Hotel guests tighten a lamp's arm joints by hand, and this is the grip they turn. Three go on each lamp, 60,000 a year. Datum: the face that presses on the joint.

- It is permanently fixed to a steel stud on its axis. The stud is 4.5 mm thick up to 2 mm above the datum, then has a knurled head 6.5 across and 3 high.
- It presses on a spring washer with a 5.2 mm bore and 12.5 mm outside diameter.
- Fingers apply up to 1 N m, without tools.
- The joint below is 34 mm across; the grip stays inside that circle.
- The lamp swings about an upright axis that crosses the grip's own 12.5 mm below the datum. A wall plate stands 26 mm from that axis.
- It is touched daily and seen, in a dark finish.

Two fingers need a wide, thin grip. The wings span 28 mm, so 1 N m takes 36 N at each tip, and they are 3.6 mm thick. The total height is 11 mm. With the crown's corners rounded 2.5 mm, the key reaches about 25.4 mm from the swing's axis and passes the wall plate.

Zinc is cast round the stud's head, so the knurl carries the torque and no separate fastening is needed. The hub is 9.5 mm across and 8 high. That leaves 1.5 mm of zinc round the head and 3 mm above it.

Only the hub touches the washer: the wings' lower edges start 0.8 mm above the datum and rise to 3 mm at the tips. The die parts in the plane of the wings, so both faces come out of it freely. Their edges are rounded 0.7 mm for the fingers, and the piece is painted.

CAD program (OpenSCAD, mm):

```openscad
// Wing key.

$fn = 96;

KEY_SPAN = 28;
KEY_CROWN = 24;
KEY_T = 3.6;
KEY_EDGE = 0.7;
HUB_D = 9.5;
HUB_ROUND = 3.5;
KEY_H = 11;  // low enough to swing past the backplate
HUB_H = 8;
STUD_SUNK = 2;
STUD_HEAD_D = 6.5;
STUD_HEAD_H = 3;
STUD_HEAD_ROUND = 0.4;
STUD_SHANK_D = 4.5;

ARC_STEPS = 16;
eps = 0.01;

// The arc of radius r at corner p, between a and b, on an outline drawn in by inset.
function corner(a, p, b, r, inset) =
    let (
        u = p - a,
        v = b - p,
        start = atan2(u.y, u.x),
        turn = atan2(cross(u, v), u * v),
        bend = r * sign(turn),  // negative in an inner corner
        centre = p + bend * [-sin(start), cos(start)]
                   - bend * tan(turn / 2) * [cos(start), sin(start)]
    )
    [for (k = [0:ARC_STEPS])
        let (angle = start + turn * k / ARC_STEPS)
        centre + (bend - inset) * [sin(angle), -cos(angle)]];

function outline(points, radii, inset) =
    let (n = len(points))
    [for (i = [0:n - 1])
        each corner(points[(i + n - 1) % n], points[i], points[(i + 1) % n], radii[i], inset)];

// The key's hub bears at z = 0; the knurled head lies above, in the hub.
module key_stud() {
    translate([0, 0, STUD_SUNK])
        rotate_extrude()
            intersection() {
                offset(r = STUD_HEAD_ROUND)
                    offset(delta = -STUD_HEAD_ROUND)
                        translate([-STUD_HEAD_D / 2, 0])
                            square([STUD_HEAD_D, STUD_HEAD_H]);
                square([STUD_HEAD_D, STUD_HEAD_H]);
            }
    translate([0, 0, -eps])
        cylinder(d = STUD_SHANK_D, h = STUD_SUNK + 2 * eps);
}

module wing() {
    tip = KEY_SPAN / 2;
    crown = KEY_CROWN / 2;
    shoulder = KEY_H - 3.5;
    side = [[3, 0.8], [tip, 3], [tip, shoulder - 0.5], [crown, shoulder], [crown - 1, KEY_H]];
    side_radii = [1, 2, 1.5, 0.6, 2.5];  // the first corner lies inside the hub
    last = len(side) - 1;
    points = concat(side, [for (i = [last:-1:0]) [-side[i].x, side[i].y]]);
    radii = concat(side_radii, [for (i = [last:-1:0]) side_radii[i]]);

    // [inset, height] of each layer, rounding the edges of both faces
    lower = [for (a = [0:7.5:90])
        [KEY_EDGE * (1 - sin(a)), -KEY_T / 2 + KEY_EDGE * (1 - cos(a))]];
    layers = concat(lower, [for (i = [len(lower) - 1:-1:0]) [lower[i][0], -lower[i][1]]]);

    n = len(points) * (ARC_STEPS + 1);
    top = (len(layers) - 1) * n;

    rotate([90, 0, 0])
        polyhedron(
            points = [for (layer = layers)
                for (p = outline(points, radii, layer[0])) [p.x, p.y, layer[1]]],
            faces = concat(
                [[for (k = [0:n - 1]) k]],
                [[for (k = [n - 1:-1:0]) top + k]],
                [for (i = [0:len(layers) - 2], k = [0:n - 1])
                    let (a = i * n + k, b = i * n + (k + 1) % n)
                    each [[a, a + n, b + n], [a, b + n, b]]]
            ),
            convexity = 4
        );
}

module hub() {
    rotate_extrude()
        polygon(concat(
            [[0, 0], [HUB_D / 2, 0]],
            [for (a = [0:3.75:90])
                [HUB_D / 2 - HUB_ROUND + HUB_ROUND * cos(a),
                 HUB_H - HUB_ROUND + HUB_ROUND * sin(a)]],
            [[0, HUB_H]]
        ));
}

module key_form() {
    union() {
        wing();
        hub();
    }
}

difference() {
    key_form();
    key_stud();
}
```
